All the drives and switchgear of a robot's control cabinet, about 22 kg, hang on one panel. Here x runs from the cabinet's middle and z from its base, in mm.

- The 2 mm back wall is 536 wide inside, clear from z = 63 to 797. Welding to it is allowed.
- Each unit has two M4 screws, one above the other about its centre. Centres and spacings:
  - z = 655: x = ±52.5, ±157.5; 184
  - z = 430: x = -187, -129, -71, -13, 60, 195; 174. Also x = 135; 139
  - z = 275: x = -135, -85, -35; 99
  - z = 210: x = -192; 154
  - z = 152: x = -135, -85, -35; 111
- A circuit board needs eight M3, four columns 56 apart in two rows 90 apart, about (120, 235).
- Units are fitted and changed from the front only.
- 50 a year.

Front-only access rules out loose nuts, so the panel itself holds the threads. In 4 mm S235 an M4 has one diameter of thread, enough for units of 2.6 kg at most. The sheet is laser cut with 36 holes for M4 and eight for M3, which keeps all positions true to each other.

It is then bent into a hat section. The front is 460 mm wide and stands forward of the back wall, with a 21 mm gap behind it for screw ends. Flanges of 25 mm on both sides lie on the wall and are spot welded to it.

The folds stiffen the panel along its 700 mm height, and it in turn stiffens the 2 mm wall. Over its flanges it is 510 mm wide, so it slides into the cabinet from above before the roof goes on.

CAD program (OpenSCAD, mm):

```openscad
// Mounting panel. A hat section, spot welded to the back wall.

$fn = 96;
eps = 0.01;

CABINET_D = 420;
CABINET_T = 2;
PANEL_Y = 183;
PANEL_W = 460;
PANEL_H = 700;
PANEL_T = 4;
PANEL_Z = 430;
FLANGE = 25;

function row(count, pitch, middle = 0) =
    [for (k = [0 : count - 1]) middle + (k - (count - 1) / 2) * pitch];

function pair(pitch, middle = 0) = row(2, pitch, middle);

// Each module: height, x of its places, z of its places
LARGE_DRIVE = [170, row(4, 105), 655];
SMALL_DRIVE = [160, row(4, 58, -100), 430];
COMPUTER = [160, [60], 430];
SUPPLY = [125, [135], 430];
RESISTOR = [160, [195], 430];
FILTER = [140, [-192], 210];
SWITCHGEAR_X = row(3, 50, -85);
CONTACTOR = [85, SWITCHGEAR_X, 275];
BREAKER = [97, [SWITCHGEAR_X[0]], 152];
SMALL_BREAKER = [97, [SWITCHGEAR_X[1]], 152];
CONTROLLER = [97, [SWITCHGEAR_X[2]], 152];
BOARD_X = 120;
BOARD_Z = 235;

MODULES = [LARGE_DRIVE, SMALL_DRIVE, COMPUTER, SUPPLY, RESISTOR, FILTER,
           CONTACTOR, BREAKER, SMALL_BREAKER, CONTROLLER];

w = PANEL_W / 2;
back = CABINET_D / 2 - CABINET_T - PANEL_T;

function bend_radius(t) = t < 5 ? t : 1.5 * t;

function arc(centre, r, from, to, steps = $fn / 4) =
    [for (k = [0 : steps])
        let (a = from + (to - from) * k / steps)
        centre + r * [cos(a), sin(a)]];

// Right half of the hat section, bent at its two corners
module half_section() {
    t = PANEL_T;
    inner = bend_radius(t);
    outer = inner + t;
    front_bend = [w - outer, PANEL_Y + outer];
    back_bend = [w + inner, back - inner];
    polygon(concat(
        [[0, PANEL_Y]],
        arc(front_bend, outer, -90, 0),
        arc(back_bend, inner, 180, 90),
        [[w + FLANGE, back], [w + FLANGE, back + t]],
        arc(back_bend, outer, 90, 180),
        arc(front_bend, inner, 0, -90),
        [[0, PANEL_Y + t]]
    ));
}

module section() {
    half_section();
    mirror([1, 0]) half_section();
}

// Holes through the front of the panel
module holes(xs, zs, d) {
    for (x = xs, z = zs)
        translate([x, PANEL_Y - eps, z])
            rotate([-90, 0, 0])
                cylinder(d = d, h = PANEL_T + 2 * eps);
}

difference() {
    translate([0, 0, PANEL_Z - PANEL_H / 2])
        linear_extrude(height = PANEL_H)
            section();

    // Module screws
    for (m = MODULES)
        holes(m[1], pair(m[0] + 14, m[2]), 4);

    // Board screws
    holes(row(4, 56, BOARD_X), pair(90, BOARD_Z), 3);
}
```
